- Friction brake for a sliding boom section on a hand-worked model crane.
- Sits across the section, near its rear end. The section is 13 mm wide, with 1 mm side walls and a 3.3 mm hole through both, 3.5 mm from the end. Another section inside starts 7 mm from that end.
- Rubs on the painted zinc walls of the channel around it, 13.5 mm apart at this height, over a 160 mm stroke.
- Passes two round ports in those walls, whose upper edges lie 1.05 mm below the hole's axis when the section is midway in its 0.5 mm of play up and down. Enters through the channel's open front.
- Must hold 3 N along the boom, yet slide with a hand's pull of under 10 N.
- Dry, for years, without adjustment.
- 10,000 a year.

A brake that never gets adjusted should have its own spring, so the plug is solid rubber, pressed in a mould. It is 14.6 mm long between walls 13.5 mm apart, which squeezes each end by about 0.5 mm. I estimate 5 N of drag, between the 3 N to hold and the 10 N allowed; a test must confirm it.

At 3.5 mm in diameter it is tight in the 3.3 mm holes and can't creep out sideways. Its front edge lies 5.25 mm from the section's end, clear of the inner section at 7 mm.

Both ends are coned over 0.7 mm, down to a 1.7 mm nose. The cones lead the plug into the channel's mouth. The nose reaches 0.85 mm below the axis, so with the section midway in its play it runs 0.2 mm above the ports' edges. With the section down on the channel's floor, the edges lie only 0.8 mm below the axis, and the nose overlaps them by 0.05 mm. The cone overlaps them either way, so the drag test must take the plug past the ports. The plug is the same at both ends and can't be fitted backwards.

CAD program (CadQuery, mm):

```python
"""Inner plug. Its axis is z, which lies across the section, and its middle is at the origin."""

import cadquery as cq

SECTIONS = [(13, 20.8, 4, 212.3, 209.6, 221.6), (10.5, 17.9, 11, 218.9, 215.6, 226.8), (8, 15, 18, 230.7, None, None)]  # 0.5 of play both ways
PLUG_D = 3.5
PLUG_PROUD = 0.8
PLUG_NOSE = (1.7, 0.7)

k = 0

r, end, (nose, lead) = PLUG_D / 2, SECTIONS[k][0] / 2 + PLUG_PROUD, PLUG_NOSE

result = (
    cq.Workplane("XZ")
    .polyline([(0, -end), (nose / 2, -end), (r, lead - end), (r, end - lead), (nose / 2, end), (0, end)])
    .close()
    .revolve(360, (0, 0, 0), (0, 1, 0))
)
```
